A small gearmotor drives a floor wheel through this pinion, both ways, at about 410 rpm with 0.0065 N m rated and 0.014 N m peak; 90 are needed a year, running dry indoors. From the motor's front face, its 2 mm shaft stands out 3.8 mm and has a flat 0.7 mm from the axis, starting 1.1 mm out. The flat drives the pinion, which slips on; removable retaining compound keeps it in place. The mating acetal gear has 26 teeth of module 0.5 with a profile shift of -0.3, lies 9.5 mm away between centres and covers 0.7 to 5 mm from that face, where a wheel disc begins.

Module 0.5 and 9.5 mm centres leave 12 teeth. Unshifted, so few would be undercut by the hob; a shift of +0.3 avoids that, and with the gear's -0.3 keeps the centre distance.

The peak tooth force is 0.014 / 0.003 = 4.7 N. Brass C360 cuts cleanly at this size and runs dry against acetal. The blank is turned and drilled in one chucking, broached for the D shaft, then hobbed on its own bore so that teeth and bore agree.

It is 3 mm wide and sits 0.8 mm off the motor, so it ends with the shaft and stays 1.2 mm short of the wheel disc. The shaft is still round for the first 0.3 mm inside the pinion; a cone at the mouth makes room for that shoulder. About 1.5 mm of metal remains between bore and tooth roots.

CAD program (FreeCAD, mm):

```python
"""Pinion. z = 0 is its end toward the motor, 0.8 mm out from the motor's front face; z points to the shaft's tip."""

import math
import FreeCAD as App
import Part
from FreeCAD import Vector

GEAR_MODULE = 0.5
PINION_TEETH = 12
SHIFT = 0.3
BACKLASH = 0.08
PINION_W = 3
PINION_BORE = 2.03
PINION_FLAT = 0.72
PINION_LEAD_IN = 0.3


def at(angle, u):
    return App.Rotation(Vector(0, 0, 1), angle).multVec(Vector(u, 0, 0))


def tip_diameter(teeth, shift):
    return GEAR_MODULE * (teeth + 2 + 2 * shift)


def involute_gear(teeth, shift):
    """Involute teeth of 20 degrees, the first on the x axis."""
    pressure, pitch_r, tip = math.radians(20), GEAR_MODULE * teeth / 2, tip_diameter(teeth, shift) / 2
    base, root = pitch_r * math.cos(pressure), tip - 2.25 * GEAR_MODULE
    thickness = GEAR_MODULE * (math.pi / 2 + 2 * shift * math.tan(pressure)) - BACKLASH

    def half(r):
        roll = math.acos(min(base / r, 1))
        return math.degrees(thickness / (2 * pitch_r) + math.tan(pressure) - pressure - math.tan(roll) + roll)

    middle = (root + tip) / 2
    outline = []
    for k in range(teeth):
        a, step = k * 360 / teeth, 360 / teeth
        outline += [
            Part.Arc(*(at(a - half(r), r) for r in (root, middle, tip))).toShape(),
            Part.Arc(at(a - half(tip), tip), at(a, tip), at(a + half(tip), tip)).toShape(),
            Part.Arc(*(at(a + half(r), r) for r in (tip, middle, root))).toShape(),
            Part.Arc(at(a + half(root), root), at(a + step / 2, root), at(a + step - half(root), root)).toShape(),
        ]
    return Part.Face(Part.Wire(outline))


mouth = PINION_BORE / 2 + PINION_LEAD_IN
gear = involute_gear(PINION_TEETH, SHIFT).extrude(Vector(0, 0, PINION_W))
bore = Part.makeCylinder(PINION_BORE / 2, PINION_W)
bore = bore.cut(Part.makeBox(PINION_BORE, PINION_BORE, PINION_W, Vector(PINION_FLAT, -PINION_BORE / 2, 0)))
lead_in = Part.makeCone(mouth, 0, mouth)

result = gear.cut(bore).cut(lead_in)
Part.show(result)
```
